In our sputtering machine the wafer table is driven with RF to clean the wafers, while the spindle below it is earthed. I need the piece that carries the table and keeps the two apart. 25 a year.

Datum: the table's flat underside and the common axis. A live boss, 32 mm across, hangs 7 mm down from the table. The spindle's hub has a flat seat 10 mm below the datum, from 42 mm out to 110.2 mm across, with an earthed collar round it that rises 4.8 mm. The piece has to centre itself in that collar.

Outside it is vacuum at 7 x 10^-7 mbar, inside it air, so both faces must seal.

It carries table and wafers, about 430 N, and a central rod clamps the table down on it for good. The table takes 20 A at 13.56 MHz into 900 pF, about 260 V. It turns at 10 rpm.

The clamping rod rules out soft insulators: a plastic ring would creep, and the table would work loose. Alumina doesn't creep, gives off hardly any gas and loses little at 13.56 MHz. The ring is pressed, machined green and fired. Rim, bore and both faces are then ground, and after them the floors of the two grooves, on which the O-rings seal, because firing alone holds neither the fit nor a sealing surface.

It is 110 mm across, which leaves 0.1 mm all round in the hub's collar, and 10 mm thick. Above the collar 5.2 mm of bare rim separate earth from the live table. The 32.5 mm bore passes the boss.

Each face has a groove for a 60 x 3 mm O-ring, 2.28 mm deep, which squeezes the ring by 24%. The lower one lies well outside the hub's 42 mm bore. Between the two grooves 5.4 mm of ceramic remain.

As a capacitor the ring adds roughly 70 pF, a small part of the table's 900.

The part in OpenSCAD (millimetres):

```openscad
// Table insulator. z = 0 is its lower face, on the hub's seat; the table's underside, the brief's datum, is at z = 10.

$fn = 192;

eps = 0.01;
squeeze = 0.76;  // depth of an O-ring's groove, as a share of the cord

outside_d = 110;
bore_d = 32.5;
thickness = 10;
ring_inside = 60;
ring_cord = 3;

// The groove in the face at z for an O-ring, which lies on its inner wall; into: -1 downward, 1 upward.
module ring_groove(inside, cord, z, into) {
    r = (inside + cord) / 2;
    translate([0, 0, z])
        rotate([into < 0 ? 180 : 0, 0, 0])
            rotate_extrude()
                translate([r - 0.5 * cord, -eps])
                    square([1.3 * cord, squeeze * cord + eps]);
}

difference() {
    cylinder(d = outside_d, h = thickness);
    translate([0, 0, -eps])
        cylinder(d = bore_d, h = thickness + 2 * eps);
    ring_groove(ring_inside, ring_cord, 0, 1);
    ring_groove(ring_inside, ring_cord, thickness, -1);
}
```
